Each support leg of a pallet stacker ends in a pair of load rollers, held between two rocking plates. This pin is the pivot on which the plates rock by 8° either way.

Take the leg's outer side face as datum. The leg has two cheeks, 12.7 mm thick, and its side faces are 117.4 mm apart. Both cheeks have reamed 20 mm holes. The rocking plates are 7.94 mm thick, also with 20 mm holes, and run 0.5 mm inside the cheeks. An M6 set screw in each cheek presses on the pin from above.

The worst load is 15 kN on one leg, when the truck is close to tipping. A fork flange comes down 7.3 mm outside the datum face; on the inner side there is 39 mm of room. The pin sits 40 mm above a dusty floor and must come out for roller changes. We use 300 a year.

Half of the 15 kN passes from each rocking plate into the cheek beside it. Their middles are 10.8 mm apart, so the pin bends with 7.5 kN x 10.8 mm = 81 N m. At 19.95 mm diameter that gives 104 MPa, which plain C45 carries without heat treatment. The 0.05 mm of play in the 20 mm holes leaves room for grease.

The tight side is outside, by the fork. There the pin has only a thin head, 25 mm across and 2 mm high, which leaves over 5 mm to the flange. The retaining ring goes on the roomy inner side, in a groove for a standard 20 mm circlip. The groove starts 117.9 mm from the head, so the ring sits 0.5 mm off the cheek. The pin ends 5 mm beyond the cheek.

It is turned from bar in C45 and zinc plated against floor damp. Chamfers of 0.8 mm lead it through the four holes.

The part in build123d (millimetres):

```python
"""Tandem pin."""

from build123d import *

T13 = 12.7
CIRCLIPS = {16: (15.2, 1, 1.1, 2.2, 3.7), 20: (19, 1.2, 1.3, 2.6, 4), 30: (28.6, 1.5, 1.6, 3.5, 5), 45: (42.5, 1.75, 1.85, 4.7, 6.7)}  # DIN 471: groove, ring, groove width, back, lug
LEG_NECK_W = 92
LEG_W = LEG_NECK_W + 2 * T13
B6204 = (20, 47, 14)
TANDEM_HEAD_D = 25
TANDEM_HEAD_H = 2
TANDEM_PLAY = 0.5


def rod(d, z0, z1, place=Pos(), mode=Mode.ADD):
    """A round bar along the z of a place, on the open part."""
    with Locations(place * Pos(0, 0, (z0 + z1) / 2)):
        Cylinder(d / 2, abs(z1 - z0), mode=mode)


def rounded(corners, radii):
    """A face inside the corners, each with its radius."""
    with BuildSketch() as face:
        Polygon(*corners, align=None)
        for corner, r in zip(corners, radii):
            if r:
                fillet(face.vertices().sort_by_distance((*corner, 0))[0], r)
    return face.sketch if face.faces()[0].normal_at().Z > 0 else Sketch([-face.faces()[0]])


def break_edges(part, size, *rings):
    """Chamfers the circles at these (diameter, z)."""
    found = [e for e in part.edges().filter_by(GeomType.CIRCLE) for d, z in rings if abs(2 * e.radius - d) < 0.01 and (e.arc_center - Vector(0, 0, z)).length < 0.01]
    chamfer(found, size)


def circlip_groove(d, z):
    """DIN 471, from z upward."""
    floor, _, width = CIRCLIPS[d][:3]
    revolve(Plane.XZ * Pos(floor / 2, z) * rounded([(0, 0), (3, 0), (3, width), (0, width)], []), Axis.Z, mode=Mode.SUBTRACT)


d, end = B6204[0] - 0.05, LEG_W + 5
with BuildPart() as pin:
    rod(TANDEM_HEAD_D, -TANDEM_HEAD_H, 0)
    rod(d, 0, end)
    break_edges(pin, 0.8, (d, end), (TANDEM_HEAD_D, -TANDEM_HEAD_H))
    circlip_groove(20, LEG_W + TANDEM_PLAY)

result = pin.part
```
